- Job: insulate one live copper bar of a 690 V, 1250 A busway against the bars packed beside it. 8 kV impulse.
- Bar (mm, x from its middle): 4 x 120, edges R1, tips at x ±502. It is straight to x ±410, then set over sideways by 7.5 from x ±435 on, with bends of radius 10 on the centre line.
- Up to x ±407 another insulated live bar lies against one broad face, and a film wrap round the whole stack against the other.
- Outside that wrap lies the bare earth bar, 2 x 120, which fans out too. Past x ±407 only this insulation and air part it from the live copper; from x ±435 on the air is 9.
- Beyond x ±407 the bars fan out. Only from x ±435 is there 8.5 of air between them; 8 kV needs 8.
- A joint pack clamps bare copper over at least the last 48 at each tip.
- A band 15 wide is wound over each end of the insulation.
- Heat: about 1100 W/m² through a broad face; copper up to 95 °C, and about 75 K more in a one-second fault.
- Fault pressure: 0.4 MPa on the broad faces.
- 3,000 a year.

The insulation has to follow a bar that is set over at both ends, so I wind it from narrow polyester shrink tape, 25 wide, and draw it tight with hot air. A sheet folded lengthwise would crease along the bar's edges at the bends.

The tape is 0.125 thick with its adhesive. Two half-lapped passes lay four layers, 0.5 in all, so a pinhole in one layer is covered by the others. At 8 kV that is 8/0.5 = 16 kV/mm, which polyester film withstands several times over. The wall also carries heat: 1100 W/m² x 0.0005 m / 0.2 W/m K costs about 3 K, and doubling it would cost 3 K more.

The sleeve runs without a break to x ±452. It thus covers the whole fan, where the air gap is still too small, and leaves a straight length for the 15 wide band. The copper stays bare for 50, against the 48 required.

Class B polyester suits 95 °C in service; the short fault peak of about 170 °C is to be tested.

The model, in CadQuery:

```python
"""Sleeve L3. Narrow polyester tape, lapped without a break from one contact end to the other and heat-shrunk, so that it hugs the bends."""

import cadquery as cq

LENGTH = 800
END = LENGTH / 2
BAR_H = 120
BAR_T, BAR_R = 4, 1
PE_T = 2  # thickness of the earth bar
FILM_T = 0.5  # four layers of half-lapped polyester shrink tape with their adhesive, class B
TIP = END + 102  # the bar's tips
BARE = 50
FAN_START, FAN_END = END + 12, END + 33
FAN_R = 2.5  # centre line of the bends, in thicknesses: gentle, for the tape
TIP_PITCH = 12.5
LIVE = ["L3", "L2", "L1", "N"]  # from the earth bar outward
STACK_PITCH = BAR_T + 2 * FILM_T
PACK_T, PACK_Y = len(LIVE) * STACK_PITCH, PE_T / 2
BAR_Y = {pole: PACK_Y - PACK_T / 2 + (k + 0.5) * STACK_PITCH for k, pole in enumerate(LIVE)}
TIP_Y = {pole: BAR_Y["L2"] + (k - LIVE.index("L2")) * TIP_PITCH for k, pole in enumerate(LIVE)}
OFFSET = {pole: TIP_Y[pole] - y for pole, y in BAR_Y.items()}


def bar_path(pole, half):
    """A bar's centre line: straight through the housing, and set over at both ends."""
    y = OFFSET[pole]
    points = [(-half, y, 0), (-FAN_END, y, 0), (-FAN_START, 0, 0), (FAN_START, 0, 0), (FAN_END, y, 0), (half, y, 0)]
    return cq.Wire.makePolygon([cq.Vector(*p) for p in points]).fillet(FAN_R * BAR_T)


def wrap_section(thick, high, edge, wall):
    """Section of a film wound round a core of that size."""
    core = cq.Sketch().rect(thick, high).vertices().fillet(edge).reset()
    return (
        cq.Sketch()
        .rect(thick + 2 * wall, high + 2 * wall)
        .vertices()
        .fillet(edge + wall)
        .reset()
        .face(core, mode="s")
    )


pole = "L3"

sleeve = (
    cq.Workplane("YZ", origin=(BARE - TIP, OFFSET[pole], 0))
    .placeSketch(wrap_section(BAR_T, BAR_H, BAR_R, FILM_T))
    .sweep(bar_path(pole, TIP - BARE))
)

result = sleeve
```
